Two opposed pistons turn an air actuator's pinion by their racks, each pushed by 8 bar from either side and moving 21.2 mm a quarter turn; design piston and rack, 10,000 a year. With the valve shut, measured from where the pinion's axis crosses that of the 63 mm bore, the bore ends 62 mm out, then a hollow 52 mm wide and 17.5 mm deep, while the opposed piston's face stands 28 mm away on the other side; if the stops are set 5° further, each piston comes in 1.2 mm more, 2.4 mm together. The pinion has 18 teeth of module 1.5 and 20°, 30 mm wide, and with the valve shut a gap between two teeth faces each rack squarely; a 58.5 × 2.5 mm O-ring and a 4 × 1.5 mm wear ring run in the bore; and a pad 20 mm long, on two 2.8 mm pegs 10 mm apart, centred 13 mm past the pinion, supports the rack's back 28.5 mm from the bore's axis.

At 8 bar the air pushes with 0.8 × π/4 × 63² = 2.5 kN on the bore's axis, but the rack resists 13.5 mm beside it. That bends the crown with 34 N m, and most of the shape answers this.

- **Process:** A380, die cast with head, rack and ribs in one; only the head, the toothed face and the pad seat are machined.
- **Crown:** 5 mm, and 4 mm inside a 44 mm hub, whose two 3 mm webs lead the load into the rack. The hub projects into the hollow beyond the bore.
- **Rack:** three ribs back the teeth, and 2 mm fillets join it to the crown. It is 53.4 mm long and ends 2.6 mm from the opposed piston, enough for the 2.4 mm.
- **Head:** 62.7 mm, so the wear ring touches the bore first. The O-ring's 59 mm groove squeezes it by 20%.
- **Pad seat:** flat, with two 3 mm holes.

The tooth roots are estimated to be near A380's fatigue limit at 8 bar, so they must be tested.

CAD program (build123d, mm):

```python
"""Piston. The origin is on the bore's axis in the face toward the pinion, 28 mm from the pinion's axis with the valve shut.
+X leads out to the bore's near end, and Z runs along the pinion's axis."""

from math import pi, radians, tan
from build123d import *

BAND_T, BAND_W = 1.5, 4  # split guide rings
GUIDED = 0.3
BORE_D = 63
MODULE = 1.5
TEETH = 18
BACKLASH = 0.1
FACE_W = 30
PITCH_R, RACK_PITCH = MODULE * TEETH / 2, MODULE * pi
HEAD_X, HEAD_L, RACK_L, RACK_FACE_L, RACK_BACK, CROWN = 28, 11.5, 53.4, 38, 28.5, 5  # piston, valve shut, with room for 5 degrees more
PISTON_HUB, HUB_FLOOR, WEB_PITCH, WEB_T = 44, 4, 14, 3  # hub and webs lead the crown's load into the rack
RACK_FILLET, EDGE_RIB, EDGE_RIB_T = 2, 26, 5.5  # ribs back the ends of the rack's teeth
PISTON_GROOVES = [(59, 1.6, 3.2), (BORE_D - 2 * BAND_T, 6.3, BAND_W)]
RACK_GAPS = [-HEAD_X - (k + 0.5) * RACK_PITCH for k in range(-2, 6)]
GUIDE_X = -41
GUIDE_SEAT = 24
PEGS = (-5, 5)
PEG_D = 3
DRAFT = 2
UP, DOWN = (Align.CENTER, Align.CENTER, Align.MIN), (Align.CENTER, Align.CENTER, Align.MAX)
CUT, KEEP = Mode.SUBTRACT, Mode.INTERSECT


def on(plane, points, lift=0):
    """Places on a face."""
    return [plane.location * Pos(u, v, lift) for u, v in points]


def bore(d, depth):
    Cylinder(d / 2, depth, align=DOWN, mode=CUT)


def boss(d, height, draft=DRAFT, mode=Mode.ADD):
    Cone(d / 2, d / 2 - height * tan(radians(draft)), height, align=UP, mode=mode)


def cored(d, depth, draft=3):
    Cone(d / 2 - depth * tan(radians(draft)), d / 2, depth, align=DOWN, mode=CUT)


def turned(outline, grooves=()):
    """A round piece along Z from (diameter, z) points, less grooves (root, start, width)."""
    with BuildPart() as p:
        with BuildSketch(Plane.XZ):
            Polygon((0, outline[0][1]), *[(d / 2, z) for d, z in outline], (0, outline[-1][1]), align=None)
            for root, z, width in grooves:
                with Locations((root / 2, z)):
                    Rectangle(root, width, align=Align.MIN, mode=CUT)
        revolve(axis=Axis.Z)
    return p.part


def piston_casting():
    face, back, rib, edge = MODULE + 1 - PITCH_R, -18.5, -RACK_BACK - 1, FACE_W / 2 + 0.5
    half = [(rib, 3.3), (back, 3.3), (back, edge - EDGE_RIB_T), (-EDGE_RIB, edge - EDGE_RIB_T), (-EDGE_RIB, edge), (face, edge)]
    with BuildPart() as p:
        with Locations(Plane.YZ):
            boss(BORE_D + 1.2, HEAD_L, 1.5)
        with Locations(Plane.YZ.offset(HEAD_L)):
            cored(53, HEAD_L - CROWN, 4)
        with Locations(Plane.YZ):  # stiffening hub, by which the lathe holds it
            boss(PISTON_HUB, 2 * HEAD_L, 1.2)
        with BuildSketch(Plane.ZY.offset(-2 * HEAD_L)) as pockets:  # they leave two webs, between the rack's ribs
            Circle(PISTON_HUB / 2 - 4)
            with GridLocations(WEB_PITCH, 0, 2, 1):
                Rectangle(WEB_T, PISTON_HUB, mode=CUT)
            fillet(pockets.vertices(), 2.5)
        extrude(amount=2 * HEAD_L - HUB_FLOOR, taper=2.2, mode=CUT)
        with BuildSketch(Plane((0, 0, 0), (0, 1, 0), (-1, 0, 0))) as rack:  # an E in section
            Polygon(*[(y, -z) for y, z in half], *half[::-1], align=None)
            fillet(rack.vertices().filter_by(lambda v: abs(v.X - back) > 0.01), 1.2)
            fillet(rack.vertices().filter_by(lambda v: abs(v.X - back) < 0.01), RACK_FILLET + 0.2)
        extrude(amount=RACK_L, taper=0.7)
        crown = p.faces().filter_by_position(Axis.X, -0.01, 0.01).sort_by(SortBy.AREA)[-1]
        fillet(crown.inner_wires()[0].edges(), RACK_FILLET)
        fillet(p.edges().filter_by_position(Axis.X, HUB_FLOOR - 0.01, CROWN + 0.01), 1.5)
    return p.part


slope = tan(radians(20))
gap = [(RACK_PITCH / 4 + BACKLASH / 2 + h * slope, h - PITCH_R) for h in (-1.25 * MODULE, MODULE)]
with BuildPart() as p:
    add(piston_casting())
    with Locations(Plane.YZ):
        add(turned([(BORE_D - GUIDED, -RACK_L), (BORE_D - GUIDED, RACK_L)], PISTON_GROOVES), mode=KEEP)
    with Locations((-RACK_L, MODULE - PITCH_R)):
        Box(RACK_FACE_L, 5, BORE_D, align=(Align.MIN, Align.MIN, Align.CENTER), mode=CUT)
    with Locations((-RACK_L, -RACK_BACK)):
        Box(GUIDE_SEAT, 5, BORE_D, align=(Align.MIN, Align.MAX, Align.CENTER), mode=CUT)
    with BuildSketch(), Locations([(x, 0) for x in RACK_GAPS]):
        Polygon(*gap, *[(-x, y) for x, y in gap[::-1]], align=None)
    extrude(amount=FACE_W, both=True, mode=CUT)
    with Locations(on(Plane.XZ, [(GUIDE_X + x, 0) for x in PEGS], RACK_BACK)):
        bore(PEG_D, PEG_D + 0.5)

result = p.part
```
